A serving robot has one swivel castor in front and one at the rear. Both are taller than the robot's floor plates, so each needs a support that holds it above an opening in its plate. One design for both ends, 20 a year.

Positions are from the swivel axis, "out" meaning away from the robot's middle; heights are from the floor.

- Plate: top at 29 mm, opening 104 mm wide, clearance holes for M5 from below at ±68 across and ±25 out.
- Castor: its 60 mm square top plate lies at 70 mm, with holes 48 × 48 mm for M5. Its wheel trails the swivel axis by 23 mm and sweeps a radius of 49 mm.
- In front, a laser scanner stands above on four M3 pillars: ±28 across at 35 out, ±20 across at 35 in.
- The swivel is 187 mm from the robot's axis, and nothing may lie more than 241 mm from that axis.

The castor carries 51 N, and a kerb can push it back with 70 N at 25 mm height.

A castor that must swing freely under its support calls for a hat: a top, two legs and two feet. I bend it from one piece of 3 mm 5052 and powder coat it.

Inside, it is 104 mm wide, 3 mm more than the castor sweeps on each side, and 41 mm high, which brings the castor's plate to 70 mm. It reaches 40 mm out and 44 mm in. With 44 mm outward as well, the feet's corners would pass the 241 mm limit.

The M5 holes are 6.4 mm for clinched nuts, so every screw is driven from below. The scanner's four holes are in both bridges and stay empty at the rear.

The kerb's push, 45 mm below the top, adds 33 N to a bolt's share of 13 N. The wheel's trail tilts the plate the same way: 51 N at 23 mm add 12 N. These 58 N act 29.5 mm from the leg: 1.7 N m on half the width less a hole, 50 mm³, or 34 MPa.

The model, in build123d:

```python
"""Castor bridge. The swivel axis is z, -y points out, and z = 0 is the plate's top, 29 above the floor."""

from build123d import *

SIDES = (1, -1)
CLEAR = {2.5: 2.9, 3: 3.4, 4: 4.5, 5: 5.5}  # clearance holes, ISO 273 medium
CLINCH_HOLE = 6.4
SKIRT_Z = 25
BASE_T = 4
BASE_Z = SKIRT_Z + BASE_T
BRIDGE_T, BRIDGE_R = 3, 3
CASTOR_Y, CASTOR_TOP = 187, 70
HAT_HALF, HAT_FOOT, HAT_BOLT_X, HAT_BOLT_Y = 52, 76, 68, 25  # half the room inside, half the width over the feet, bolts
BRIDGE_Y = (-227, -143)
SCANNER_Y = -190
SCANNER_HOLES = [(s * x, y) for s in SIDES for x, y in ((28, -32), (20, 38))]


def bent_section(plane, corners, thickness, radius):
    """The section of a bent sheet, from the corners of its middle line."""
    with BuildSketch(plane) as section:
        with BuildLine():
            FilletPolyline(*corners, radius=radius + thickness / 2)
        trace(line_width=thickness)
    return section.sketch


def hat_section(half, foot, height, thickness, radius):
    """A hat on z = 0, with the room inside 2 x half wide and so high."""
    x, low, high = half + thickness / 2, thickness / 2, height + thickness / 2
    return bent_section(Plane.XZ, [(-foot, low), (-x, low), (-x, high), (x, high), (x, low), (foot, low)], thickness, radius)


HAT_SCREWS = [(a * HAT_BOLT_X, b * HAT_BOLT_Y) for a in SIDES for b in SIDES]


def castor_holes():
    return [(a * CASTOR_HX / 2, b * CASTOR_HY / 2) for a in SIDES for b in SIDES]


CASTOR_HX = 48  # bolt holes apart, along the plate's length
CASTOR_HY = 48  # bolt holes apart, along its width

with BuildPart() as bridge:
    extrude(hat_section(HAT_HALF, HAT_FOOT, CASTOR_TOP - BASE_Z, BRIDGE_T, BRIDGE_R).moved(Pos(0, BRIDGE_Y[0] + CASTOR_Y)), amount=BRIDGE_Y[1] - BRIDGE_Y[0], dir=(0, 1, 0))
    with Locations(*HAT_SCREWS, *castor_holes()):
        Hole(CLINCH_HOLE / 2)
    with Locations(*[(x, y + SCANNER_Y + CASTOR_Y) for x, y in SCANNER_HOLES]):
        Hole(CLEAR[3] / 2)

result = bridge.part
```
